- Holds the lower guide nut of a robot's vertical tool shaft, and the buffer that ends its upward travel.
- Datum: shaft axis, z = 0 on the underside of the arm's frame, z up.
- Frame: bore 80; six M4 threads on 102, at −14, 14, 90, 166, 194 and 270°, driven from below.
- Nut: flange 72 across seated at z = 3, six M4 on 64; pilot 56 reaching 19 below that seat; body 43.5 across down to z = −33. The nut turns.
- Shaft 20 across. A collar 40 across comes up from below and meets a soft ring, 36 by 24 by 5, whose lower face lies at z = −42.
- Side force at the shaft: up to 630 N at z = −299. Lift force into the buffer: 720 N.
- Below z = −5 another link passes: stay within radius 58.
- 600 are needed each year.

The frame's bore and the nut must share one axis, so I turn the piece from 6061-T6 and cut the 80 mm spigot and the 56 mm pilot in one chucking. The spigot stands 3 mm into the frame.

Outside, it is 113 across at the frame, then a cone, then a neck of 57. That passes the other link and leaves a 5 mm wall round the nut's 47 mm room. The side force tips the flange with 630 × 0.299 = 188 N m, which puts less than 1.7 kN on the most loaded of the six M4 screws.

Those screws come from below, where the cone would cover them. Two scallops and two notches are milled up to a 5 mm flange to free their heads. At the bottom, a pocket 42 across and 5 deep takes the soft ring, so the 40 mm collar can follow it in as it squashes. A 3 mm floor with a 22 mm hole backs the ring.

The part in CadQuery (millimetres):

```python
"""Nose."""

import math
import cadquery as cq

PITCH = {3: 0.5, 4: 0.7, 5: 0.8, 6: 1, 8: 1.25, 10: 1.5}
TAP_DRILL = {3: 2.5, 4: 3.3, 5: 4.2, 6: 5, 8: 6.8, 10: 8.5}
CLEAR = {3: 3.4, 4: 4.5, 5: 5.5, 6: 6.6, 8: 9}
DRILL_POINT = 140
TAP_DEPTH = dict(flange=16, panel=9.5, gear_25=9.5, cap=7, rail=9, support=10, nose=8.5, nut=7.5, stay=7.5, motor=8.5, rim=8, spindle=8, stop=32)
PILOT_PLAY = 0.04  # taken off every spigot
LEAD_IN = 0.5
NUT_PILOT = 56
NUT_PCD = 64
NUT_SCREWS = 6
NOSE_D, NOSE_BAND, NOSE_CONE_D, NOSE_CONE, NECK_D, NOSE_L = 113, 13, 66, 23.5, 57, 42
QUILL_BORE, SPIGOT, NOSE_SEAT_DEPTH, NOSE_ROOM, NOSE_FLOOR, SHAFT_HOLE = 80, 3, 20, 47, 8, 22
NOSE_PCD, NOSE_ANGLES, NOSE_FLANGE = 102, (-14, 14, 90, 166, 194, 270), 5
SCALLOP_R, SCALLOP_AT, NOTCH_W = 28, 69, 18
CUSHION_T = 5
CUSHION_ROOM = 42


def tan(degrees):
    return math.tan(math.radians(degrees))


def polar(r, degrees, at=(0, 0)):
    return at[0] + r * math.cos(math.radians(degrees)), at[1] + r * math.sin(math.radians(degrees))


def circle_of(pcd, count, start=0, at=(0, 0)):
    return [polar(pcd / 2, start + 360 * k / count, at) for k in range(count)]


NOSE_HOLES = [polar(NOSE_PCD / 2, a) for a in NOSE_ANGLES]
NUT_HOLES = circle_of(NUT_PCD, NUT_SCREWS, 30)


def spun(profile):
    """A solid of revolution from (radius, height) corners."""
    return cq.Workplane("XZ").polyline(profile).close().revolve(360, (0, 0, 0), (0, 1, 0))


def drill_depth(m, depth):
    return depth + 2.5 * PITCH[m]


def tapped(m, depth, points, z):
    """Blind tapped holes along -z of each place, with the drill's run-out and point."""
    core, deep = TAP_DRILL[m] / 2, drill_depth(m, depth)
    hole = spun([(0, 0), (m / 2, 0), (m / 2, -depth), (core, -depth), (core, -deep), (0, -deep - core / tan(DRILL_POINT / 2))]).val()
    return cq.Workplane("XY").newObject([hole.translate(cq.Vector(x, y, z)) for x, y in points])


def broken(profile, *corners, size=LEAD_IN):
    """The profile with the corners of these numbers chamfered."""
    out = []
    for k, p in enumerate(profile):
        cut = lambda q: tuple(a + (b - a) * size / math.dist(p, q) for a, b in zip(p, q))
        out += [cut(profile[k - 1]), cut(profile[(k + 1) % len(profile)])] if k in corners else [p]
    return out


def spigot_r(d):
    return (d - PILOT_PLAY) / 2


NOSE_PROFILE = broken([
    (CUSHION_ROOM / 2, -NOSE_L), (NECK_D / 2, -NOSE_L), (NECK_D / 2, -NOSE_CONE), (NOSE_CONE_D / 2, -NOSE_CONE), (NOSE_D / 2, -NOSE_BAND), (NOSE_D / 2, 0),
    (spigot_r(QUILL_BORE), 0), (spigot_r(QUILL_BORE), SPIGOT), (NUT_PILOT / 2, SPIGOT), (NUT_PILOT / 2, SPIGOT - NOSE_SEAT_DEPTH), (NOSE_ROOM / 2, SPIGOT - NOSE_SEAT_DEPTH),
    (NOSE_ROOM / 2, NOSE_FLOOR - NOSE_L), (SHAFT_HOLE / 2, NOSE_FLOOR - NOSE_L),
    (SHAFT_HOLE / 2, CUSHION_T - NOSE_L), (CUSHION_ROOM / 2, CUSHION_T - NOSE_L)], 1, 5, 7, 8)

under_flange = cq.Workplane("XY", origin=(0, 0, -NOSE_FLANGE))
scallops = under_flange.pushPoints([(-SCALLOP_AT, 0), (SCALLOP_AT, 0)]).circle(SCALLOP_R).extrude(-NOSE_L)
notch_y = NOSE_PCD / 2 + NOTCH_W
notches = (
    cq.Workplane("XY", origin=(0, 0, -NOSE_FLANGE))
    .pushPoints([(0, -notch_y), (0, notch_y)])
    .slot2D(3 * NOTCH_W, NOTCH_W, 90)
    .extrude(-NOSE_L)
)
screw_holes = cq.Workplane("XY").pushPoints(NOSE_HOLES).circle(CLEAR[4] / 2).extrude(-NOSE_FLANGE)

nose = (
    spun(NOSE_PROFILE)
    .cut(scallops)
    .cut(notches)
    .cut(screw_holes)
    .cut(tapped(4, TAP_DEPTH["nut"], NUT_HOLES, SPIGOT))
)

result = nose
```
